This part carries a 750 W servo on a robot gear box and houses the coupling. Datum: the outer face of the pinion's bearing case, on the pinion axis, positive toward the motor.

- Case: 81 mm across, with a 42 mm bore free for 3 mm; six M6 × 30 screws on a 69 mm circle, 10 mm heads, driven from the motor's side. They also clamp the case, and need 14 mm of thread beyond 7.5 mm of case and shim. A 47 × 2 mm O-ring in the case's outer face seals against this part.
- Shaft: 25 mm nut up to 6; 14 × 28 × 7 seal at 9 to 16.
- Coupling: 34 mm across, 21.5 to 62.5. Its M4 clamp screw, at 26.5, lies crosswise, 11.5 mm off the axis, and is tightened with the motor fitted.
- Motor: flange face at 68.5, 90 mm square, 80 mm spigot, four M6 on a 100 mm circle.

The motor gives 7 N m at peak. Surroundings: oil mist. Keep it light. 400 a year.

Everything but the plate's outline and the holes is round about one axis, so it is turned from 6061 bar; the plate is then milled to 90 mm square. A 41.96 mm spigot centres it in the case, and an 80 mm recess centres the motor.

The foot is 8.5 mm thick: with 7.5 mm of case and shim, an M6 × 30 screw keeps 14 mm in the housing. The square plate hides these screws, so it has six 10.5 mm holes in line with them, wide enough for the 10 mm heads. They lie inside the motor's recess, where its flange hides them but does not seal them: they are open at the back, and the motor's spigot stops short of the recess's floor. Oil mist can reach the coupling this way, so the motor needs a seal on its shaft.

The tube is 54 mm outside and 40 inside, which clears the 34 mm coupling by 3 mm all round. A 14 mm port in its wall, at 26.5, lets a 3 mm key reach the clamp screw, slanted by about 30° and with the coupling turned to suit. Left open, the port would let in oil mist, and a fingertip too, with the coupling turning 10 mm below the surface. So a bought push-in plug for a 14 mm hole, of ribbed NBR rubber, comes loose with the adapter and is pressed in once the screw is tight, before the motor runs. Its ribs seal in the hole, since a flat head can't seal on the round tube; the head, at least 17 mm across, stops it from going through. It reaches in no more than 8 mm, which leaves 2 mm to the coupling.

The seal sits in a 28 mm bore against a lip with a 20 mm hole. The plate is 12 mm thick, threaded right through for the motor's M6 screws.

The model, in FreeCAD:

```python
"""Motor adapter.

z runs toward the motor from the end of the spigot, so the brief's datum lies at z = 3.
Names that end in _S are stations along the pinion, where that datum is 97.5.
"""

import math
import FreeCAD as App
import Part
from FreeCAD import Vector

PITCH = {4: 0.7, 5: 0.8, 6: 1, 8: 1.25, 10: 1}  # of each metric thread; M10 is the fine one
CLEAR = {4: 4.5, 5: 5.5, 6: 6.6}
DRILL_POINT = 140
EDGE = 0.5  # lead-in and broken edge
SLIP = 0.04  # off the diameter of a pilot
HOLE_EDGE = 0.3  # countersink at the mouth of a hole
TAPER_OD = 42
INPUT_SEAL = (14, 28, 7)
SEAT_S = 90
CUP_SHOULDER_D = 36
TRACK_S = (104, 114)
CASE_FLANGE_T = 6
SHIM_T = 1.5  # sets the backlash from outside; stocked in the sheet gauges from 0.3 to 2.66
FOOT_D, FOOT_S = 81, 106  # the adapter's foot and the case's flange
CASE_PCD, CASE_SCREWS = 69, 6  # in line with the access holes in the adapter's plate
TUBE_D, TUBE_BORE, TUBE_BLEND = 54, 40, 2
PLATE_S, PLATE_T, PLATE_W, PLATE_D = 154, 12, 90, 118
MOTOR_PCD, ACCESS_D = 100, 10.5
MOTOR_SPIGOT_D = 80
MOTOR_SPIGOT_DEPTH = 4
PORT_D, PORT_S, PORT_SINK = 14, 124, 15
INPUT_SEAL_S, ADAPTER_LIP_D, ADAPTER_LIP_T = 113.5, 20, 2.5

UP, DOWN = Vector(0, 0, 1), Vector(0, 0, -1)


def tan(degrees):
    return math.tan(math.radians(degrees))


def corner(section, k):
    """Corner k of a lathe section as points in the XZ plane. A corner is (diameter, z), with its chamfer as a third size."""
    before, here, after = (Vector(section[i % len(section)][0] / 2, 0, section[i % len(section)][1]) for i in (k - 1, k, k + 1))
    if len(section[k]) < 3:
        return [here]
    return [here + (other - here).normalize() * section[k][2] for other in (before, after)]


def levelled(z0, *section):
    """A section that is given at the product's heights or stations, counted from the piece's own first face."""
    return [(d, z - z0, *rest) for d, z, *rest in section]


def turned(section):
    """A lathe section, revolved about z."""
    points = [p for k in range(len(section)) for p in corner(section, k)]
    return Part.Face(Part.makePolygon(points + points[:1])).revolve(Vector(0, 0, 0), UP, 360)


def drill_depth(size, thread):
    """Full-diameter depth of the tap drill under a thread of that depth."""
    return thread + 2.5 * PITCH[size]


def point_length(d):
    return d / 2 / tan(DRILL_POINT / 2)


def tapped_hole(size, thread, sink=None):
    """The cutter for a metric thread down from the origin, with its countersink and its tap drill."""
    core, deep, sink = size - PITCH[size], drill_depth(size, thread), sink or size + 2 * HOLE_EDGE
    return turned([(0, 0), (sink, 0), (size, (size - sink) / 2), (size, -thread), (core, -thread), (core, -deep), (0, -deep - point_length(core))])


def bolt_circle(pcd, count, start=0):
    return [(pcd / 2 * math.cos(a), pcd / 2 * math.sin(a)) for a in (math.radians(start + 360 * k / count) for k in range(count))]


CASE_HOLES = bolt_circle(CASE_PCD, CASE_SCREWS)
MOTOR_HOLES = bolt_circle(MOTOR_PCD, 4, 45)
CASE_SEAT_S = SEAT_S + SHIM_T
CASE_TOP_S = CASE_SEAT_S + CASE_FLANGE_T
ADAPTER_S = CASE_TOP_S - 3  # its spigot centres it in the case and stands clear of the bearing
MOTOR_S = PLATE_S + PLATE_T
ADAPTER_SECTION = levelled(
    ADAPTER_S,
    (CUP_SHOULDER_D, ADAPTER_S), (TAPER_OD - SLIP, ADAPTER_S, 0.3), (TAPER_OD - SLIP, CASE_TOP_S), (FOOT_D, CASE_TOP_S, EDGE), (FOOT_D, FOOT_S),
    (TUBE_D, FOOT_S), (TUBE_D, PLATE_S), (PLATE_D, PLATE_S), (PLATE_D, MOTOR_S, EDGE), (MOTOR_SPIGOT_D, MOTOR_S, EDGE), (MOTOR_SPIGOT_D, MOTOR_S - MOTOR_SPIGOT_DEPTH),
    (TUBE_BORE, MOTOR_S - MOTOR_SPIGOT_DEPTH, EDGE), (TUBE_BORE, INPUT_SEAL_S + ADAPTER_LIP_T), (ADAPTER_LIP_D, INPUT_SEAL_S + ADAPTER_LIP_T),
    (ADAPTER_LIP_D, INPUT_SEAL_S), (INPUT_SEAL[1], INPUT_SEAL_S), (INPUT_SEAL[1], INPUT_SEAL_S - INPUT_SEAL[2] - EDGE), (CUP_SHOULDER_D, TRACK_S[0] - 2))

adapter = turned(ADAPTER_SECTION)
tube_ends = [e for e in adapter.Edges if isinstance(e.Curve, Part.Circle) and abs(e.Curve.Radius - TUBE_D / 2) < 1e-6]
adapter = adapter.makeFillet(TUBE_BLEND, tube_ends)
adapter = adapter.common(Part.makeBox(PLATE_W, PLATE_W, 2 * MOTOR_S, Vector(-PLATE_W / 2, -PLATE_W / 2, -MOTOR_S)))

top = MOTOR_S - ADAPTER_S
motor_thread = tapped_hole(6, PLATE_T + 2)
holes = [motor_thread.translated(Vector(x, y, top)) for x, y in MOTOR_HOLES]
for x, y in CASE_HOLES:
    # the hex key reaches the foot's screws through these
    holes.append(Part.makeCylinder(ACCESS_D / 2, PLATE_T + TUBE_BLEND, Vector(x, y, top), DOWN))
    holes.append(Part.makeCylinder(CLEAR[6] / 2, FOOT_S - CASE_TOP_S, Vector(x, y, FOOT_S - ADAPTER_S), DOWN))
adapter = adapter.cut(holes)

# port to the coupling's clamp screw; a bought plug shuts it once that is tight
port_z = PORT_S - ADAPTER_S
sink_r = PORT_SINK / 2 + 1  # the 90 degree countersink runs on 1 mm outside the tube
port = Part.makeCylinder(PORT_D / 2, TUBE_D / 2 + 1, Vector(0, 0, port_z), Vector(0, 1, 0))
port_sink = Part.makeCone(0, sink_r, sink_r, Vector(0, TUBE_D / 2 - PORT_SINK / 2, port_z), Vector(0, 1, 0))
adapter = adapter.cut(port).cut(port_sink)

result = adapter.removeSplitter()
Part.show(result)
```
